- Two parallel arms form a rocker that presses a roller on a coil of thin booms. This part joins the arms at their tail end and takes the push of a leaf spring.
- Datum: the part's own axis, at mid-height between the arms.
- Arms: inner faces 26.3 mm apart, each 2.5 mm thick, with a 2.2 mm hole on the axis and a round end of 6.5 mm diameter.
- Leaf spring: stainless spring steel 301, 17 mm wide and 0.4 mm thick, centred at mid-height. It presses sideways with up to 8 N and slides a little as the rocker swings 29 degrees. It must not wander onto the arms.
- Room: at one end of the swing a glass solar cell lies 4.6 mm from the axis.
- Vacuum, -20 to +60 °C.
- Four a year.

The post is a spacer first: 26.3 mm long, with square ends that set the arms parallel. An M2 thread 5 mm deep in each end takes a screw through the arm's hole.

Between the ends the post is a round bar, so the leaf bears on the same radius at every angle of the swing. The waist is 5 mm in diameter. A 6.5 mm collar, 3 mm long, stands at each end and matches the arm's round end. The waist between them is 20.3 mm long, so a 17 mm leaf has 1.6 mm to spare on each side. The 0.75 mm shoulders are higher than the leaf is thick and keep it in place.

The collars stay 1.3 mm clear of the solar cell. Strength does not decide: 8 N at mid-span bends the waist to about 4 MPa. 303 stainless turns cleanly and holds small threads well. But the leaf is stainless too, and two bare stainless faces that rub in vacuum can gall and seize. So the waist gets a thin film of PFPE vacuum grease before the leaf is laid on it. This grease hardly evaporates, and stays soft at -20 °C. The waist and one end are turned from the bar, then the other end.

CAD program (build123d, mm):

```python
"""Rocker post. Z runs up its axis from the lower end; the brief's datum at mid-height is Z = 13.15."""

from functools import cache
from typing import NamedTuple
from build123d import *

BASE_TOP = 54
LOWER_T = 4.5
LOWER_TOP, UPPER_Z = BASE_TOP + LOWER_T, 98
LEAD_IN = 0.3
BOOM_Z = 62
ARM_Z = BOOM_Z + 0.6
ARM_T = 2.5
ARM_GAP = ARM_Z - LOWER_TOP
ARM_SPAN = UPPER_Z - ARM_GAP - ARM_Z - 2 * ARM_T  # between the two arms of a rocker
TAIL_D, TAIL_COLLAR_D, TAIL_COLLAR_H = 5, 6.5, 3  # the leaf slides on the waist in PFPE vacuum grease
PITCH = {1.6: 0.35, 2: 0.4, 2.5: 0.45, 3: 0.5}
UP = (0, 0, 1)
DOWN = (0, 0, -1)
HANGING = (Align.CENTER, Align.CENTER, Align.MAX)


def turned(k, point):
    """A point or direction, turned about Z by k quarter turns."""
    return Vector(point).rotate(Axis.Z, 90 * k)


def heading(point, along):
    """The place of a screw or drill that goes in at point."""
    return Location(Plane(point, z_dir=-Vector(along)))


class Holes(NamedTuple):
    """Like holes. kind: drill, ream, tap (depth of thread), sink (countersunk) or bore (counterbored)."""

    kind: str
    d: float
    depth: float
    along: tuple
    at: list
    blind: bool = False
    head: tuple = (0, 0)  # diameter and depth of a countersink, lead-in or counterbore

    @property
    def places(self):
        return [heading(point, self.along) for point in self.at]

    @property
    def drill(self):
        return self.d - PITCH[self.d] if self.kind == "tap" else self.d

    @property
    def drilled(self):
        return self.depth + (3 * PITCH[self.d] if self.kind == "tap" and self.blind else 0)

    def on_face(self, k):
        return self._replace(along=tuple(round(v, 6) for v in turned(k, self.along)), at=[turned(k, p) for p in self.at])


def tapped(size, depth, along, at, blind=True):
    return Holes("tap", size, depth, along, at, blind)


def cut(*groups):
    """Cuts these holes in the part that is being built."""
    for holes in groups:
        with Locations(*holes.places):
            Cylinder(holes.d / 2, holes.depth, align=HANGING, mode=Mode.SUBTRACT)
            if holes.kind != "bore" and holes.head[1]:
                Cone(holes.d / 2, holes.head[0] / 2, holes.head[1], align=HANGING, mode=Mode.SUBTRACT)
            if holes.kind == "bore":
                Cylinder(holes.head[0] / 2, holes.head[1], align=HANGING, mode=Mode.SUBTRACT)
            if holes.blind:
                Cylinder(holes.drill / 2, holes.drilled, align=HANGING, mode=Mode.SUBTRACT)
                with Locations((0, 0, -holes.drilled)):
                    Cone(0, holes.drill / 2, 0.3 * holes.drill, align=HANGING, mode=Mode.SUBTRACT)


def revolved(profile, bore=0):
    """The half section of a turned piece along Z from its outline, (radius, z) with z rising."""
    with BuildSketch(Plane.XZ) as half:
        Polygon((bore / 2, profile[0][1]), *profile, (bore / 2, profile[-1][1]), align=None)
    return half.sketch


def steps(*lands, lead=LEAD_IN):
    """The outline of a stepped shaft from (diameter, from, to), with a lead-in at both ends."""
    points = [(d / 2, z) for d, *ends in lands for z in ends]
    (r0, z0), (r1, z1) = points[0], points[-1]
    return [(r0 - lead, z0), (r0, z0 + lead), *points[1:-1], (r1, z1 - lead), (r1 - lead, z1)]


TAIL_OUTLINE = steps((TAIL_COLLAR_D, 0, TAIL_COLLAR_H), (TAIL_D, TAIL_COLLAR_H, ARM_SPAN - TAIL_COLLAR_H), (TAIL_COLLAR_D, ARM_SPAN - TAIL_COLLAR_H, ARM_SPAN))
TAIL_HOLES = [tapped(2, 5, UP, [(0, 0, 0)]), tapped(2, 5, DOWN, [(0, 0, ARM_SPAN)])]


@cache
def make_rocker_post():
    with BuildPart() as post:
        revolve(revolved(TAIL_OUTLINE), Axis.Z)
        cut(*TAIL_HOLES)
    return post.part


result = make_rocker_post()
```
